A 20 kg hydraulic tool is lifted and carried by one hand, and this is the part the hand holds. It stands on the tool's flat round top, 100 mm in diameter; take that face as z = 0 and its centre as the origin.

Two M8 x 16 hexagon bolts go down into the top at y = +25 and y = -25. Their heads are 13 across flats and 5.3 high, and a spanner must reach them. The threaded holes are blind and need at least 12 mm of bolt in them.

Design for 200 N straight up at the grip. A gloved hand needs 40 mm of height clear of the bolts. The storage chest limits the part to 140 mm along y and 100 mm of height. It lives on building sites, gets knocked, and should be easy to spot. We need 2,000 a year.

A closed loop of flat bar gives grip and base in one piece. It is S355, 25 x 3 mm, pierced flat, bent, and powder coated red.

The loop is an oval, 125 mm long and 52 mm high, with one bend radius at both ends. Inside it is 46 mm high, leaving 40.7 mm above the bolt heads. The open sides let a spanner reach them.

Taking the top as a beam resting freely on its ends is the harsh case: 200 N × 122 mm / 4 = 6,100 N·mm. The strip's section modulus is 25 × 3² / 6 = 37.5 mm³, so the stress is 163 MPa against a yield of 355 MPa.

The bar's ends meet underneath with a 1 mm gap, midway between the bolts. Each end has its own bolt, so the seam needs no weld. The 9 mm holes lie in the straight part, clear of the bends, and leave 13 mm of each bolt for the thread.

The model, in FreeCAD:

```python
"""Handle."""

import FreeCAD as App
import Part
from FreeCAD import Vector

HANDLE_L, HANDLE_H, HANDLE_W, HANDLE_T, HANDLE_SEAM = 125, 52, 25, 3, 1
BOLT_HOLE = 9
BOLT_PITCH = 50


def slot(length, height):
    """Solid slot across the handle's width, centred at half its height."""
    x = -HANDLE_W / 2
    z = HANDLE_H / 2
    r = height / 2
    y = length / 2 - r
    edges = [
        Part.LineSegment(Vector(x, -y, z - r), Vector(x, y, z - r)).toShape(),
        Part.Arc(Vector(x, y, z - r), Vector(x, y + r, z), Vector(x, y, z + r)).toShape(),
        Part.LineSegment(Vector(x, y, z + r), Vector(x, -y, z + r)).toShape(),
        Part.Arc(Vector(x, -y, z + r), Vector(x, -y - r, z), Vector(x, -y, z - r)).toShape(),
    ]
    return Part.Face(Part.Wire(edges)).extrude(Vector(HANDLE_W, 0, 0))


handle = slot(HANDLE_L, HANDLE_H).cut(slot(HANDLE_L - 2 * HANDLE_T, HANDLE_H - 2 * HANDLE_T))

seam = Part.makeBox(HANDLE_W, HANDLE_SEAM, HANDLE_T, Vector(-HANDLE_W / 2, -HANDLE_SEAM / 2, 0))
handle = handle.cut(seam)

for y in (-BOLT_PITCH / 2, BOLT_PITCH / 2):
    handle = handle.cut(Part.makeCylinder(BOLT_HOLE / 2, HANDLE_T, Vector(0, y, 0)))

result = handle
Part.show(result)
```
